This is the front wall of a radiotherapy gantry's box column. Heights run from the gantry's axis toward the head.

- Two 19 mm side plates, inner faces 569 mm apart, meet it from behind. From 790 mm up they pass forward as the head's arms. Between the arms lies the head's deck, 25 mm thick with its underside at 850 mm, which runs through to the back wall.
- It stands on a plate at −635 mm and ends below a seam at 930 mm. The column's half width is 500 mm less 0.08 of the height.
- The back wall, 19 mm thick, begins 495 mm behind this wall's rear face. Its 24 M16 bolts, on a 685 mm circle from 7.5°, are tightened from the front.
- Twist on the column: 13 kN m.
- Front cover: M5 at ±400 mm, heights −400, 80 and 560. Side covers: M5 in both edges at −540, −80, 380 and 860.
- Dial: six M4 on 426 mm. Readout: 220 by 120 mm on the axis, M4 at ±122, ±40. Lamp: at −125, −145, with an 18 mm nut.

As one wall of a box of 588 by 510 mm, measured between the middles of its plates, the web takes a shear of 13 kN m / (2 × 0.30 m²) = 22 N/mm. In 12.7 mm of plate that is under 2 MPa, so large openings cost little strength. The thickness also gives the edges enough metal for M5 threads.

Laser-cut mild steel S235 suits a welded plate with this many openings. Two windows, 500 mm wide, give access to the column. A notch at the top lets the head's arms and deck through with 1 mm to spare on each outer side.

A ring of 24 holes of 32 mm lies in line with the back wall's bolts, so their 24 mm heads and the tool pass through. At eight of them a side plate covers 3 mm of the hole and leaves the head only 0.8 mm: the side plates' welds stop at these holes, and the bolts there are put in behind the web, so that only the tool comes through. The same size of hole clears the lamp's nut. The readout has a window 2 mm larger than its body. Cover, dial and readout holes are made in a jig, eight of them in the leaning edges.

The model, in build123d:

```python
"""Gantry web, lying on its rear face at z = 0; y is the height from the gantry's axis."""

import math
from collections import namedtuple
from build123d import *

def grid(xs, ys):
    return [(x, y) for x in xs for y in ys]


def corners(x, y):
    return grid((-x, x), (-y, y))


def pairs(x, *ys):
    return grid((-x, x), ys)


def polar(radius, degrees):
    return radius * math.cos(math.radians(degrees)), radius * math.sin(math.radians(degrees))


def circle_of(d, count, start=0.0):
    return [polar(d / 2, start + 360 * k / count) for k in range(count)]


SKIN = 1.9
P13 = 12.7
P19 = 19.05
P25 = 25.4
PITCH = {3: 0.5, 4: 0.7, 5: 0.8, 6: 1, 8: 1.25, 10: 1.5, 12: 1.75, 16: 2, 20: 2.5, 24: 3}  # ISO 261
Ring = namedtuple("Ring", "outer race inner high step outer_circle inner_circle bolts bolt")
GANTRY_RING = Ring(830, 740, 650, 63, 9, 795, 685, 24, 16)
COLUMN_HALF, LEAN = 500, 0.08  # half width at the axis, and how it narrows toward the head
FACE_Y = 780
SEAM_Z, SEAM_W = 935, 10
DIAL_D = 440
BEZEL_W = 14
DIAL_SCREWS = circle_of(DIAL_D - BEZEL_W, 6)
DIAL_LAMP = (-125, -145)
READOUT_W, READOUT_H = 220, 120
READOUT_SCREWS = corners(READOUT_W / 2 + 12, 40)
CHEEK_X = 284.5
ARM_BOTTOM = 790
ARM_TOP = 1070
STOPPER_TOP = -660
FACE_SCREWS = pairs(400, -400, 80, 560)
WEB_Y = FACE_Y + SKIN + P13  # rear face of the column's front plate
TOE_TOP = STOPPER_TOP + P25
LEAN_ANGLE = math.degrees(math.atan(LEAN))
WEB_EDGE_SCREWS = grid([WEB_Y - P13 / 2], (-540, -80, 380, 860))
CUT = Mode.SUBTRACT
MIDDLE = [(0, 0)]


def front(points, y):
    return [Pos(x, y, z) * Rot(90, 0, 0) for x, z in points]


def on(frames, seats):
    return [frame * seat for frame in (frames if isinstance(frames, list) else [frames]) for seat in seats]


def across(y):
    """Stands a flat piece square to y, with its underside at y."""
    return front(MIDDLE, y)[0]


def column_half(z):
    return COLUMN_HALF - LEAN * z


def flanks(points, out=0.0):
    """Seats on both leaning sides of the gantry column."""
    return [Pos(s * column_half(z), y, z) * Rot(0, s * (90 - LEAN_ANGLE), 0) * Pos(0, 0, out) for s in (1, -1) for y, z in points]


def patch(x0, x1, y0, y1, radius=0, mode=Mode.ADD):
    with Locations(((x0 + x1) / 2, (y0 + y1) / 2)):
        RectangleRounded(x1 - x0, y1 - y0, radius, mode=mode) if radius else Rectangle(x1 - x0, y1 - y0, mode=mode)


def outline(*points, mode=Mode.ADD):
    turning = sum(a[0] * b[1] - a[1] * b[0] for a, b in zip(points, points[1:] + points[:1]))
    Polygon(*(points if turning > 0 else points[::-1]), align=None, mode=mode)


def mirrored(*points):
    return *points, *((-x, y) for x, y in points[::-1])


def holes(points, d):
    with Locations(*points):
        Circle(d / 2, mode=CUT)


def turned(*points):
    """A half section (radius, z) to revolve about z; a third number rounds that corner."""
    with BuildSketch(Plane.XZ) as half:
        outline(*(p[:2] for p in points))
        for r, z, radius in (p for p in points if len(p) == 3):
            fillet(half.vertices().sort_by_distance((r, z, 0))[0], radius)
    return half.sketch


def bore_with(seats, *points):
    with BuildPart() as tool:
        revolve(turned(*points), Axis.Z)
    with Locations(*seats):
        add(tool.part, mode=CUT)


def tap(seats, d, deep):
    """Blind threads; the core hole runs three pitches further and ends in the drill's point."""
    core, end = round(d - PITCH[d], 1) / 2, deep + 3 * PITCH[d]
    bore_with(seats, (0, 0), (d / 2, 0), (d / 2, -deep), (core, -deep), (core, -end), (0, -end - 0.6 * core))


def inner_bolts(ring):
    return circle_of(ring.inner_circle, ring.bolts, 180 / ring.bolts)


def column_outline(low, high):
    outline(*mirrored((column_half(low), low), (column_half(high), high)))


with BuildPart() as part:
    with BuildSketch():
        column_outline(TOE_TOP, SEAM_Z - SEAM_W / 2 - 1)
        patch(-CHEEK_X - P19 - 1, CHEEK_X + P19 + 1, ARM_BOTTOM - 5, ARM_TOP, 4, CUT)
        patch(-250, 250, 400, 720, 50, CUT)
        patch(-250, 250, -580, -400, 50, CUT)
        RectangleRounded(READOUT_W + 2, READOUT_H + 2, 3, mode=CUT)
        holes(inner_bolts(GANTRY_RING) + [DIAL_LAMP], 32)
        holes(FACE_SCREWS, 5)
        holes(DIAL_SCREWS + READOUT_SCREWS, 4)
    extrude(amount=P13)
    tap(on(across(WEB_Y).inverse(), flanks(WEB_EDGE_SCREWS)), 5, 14)

result = part.part
```
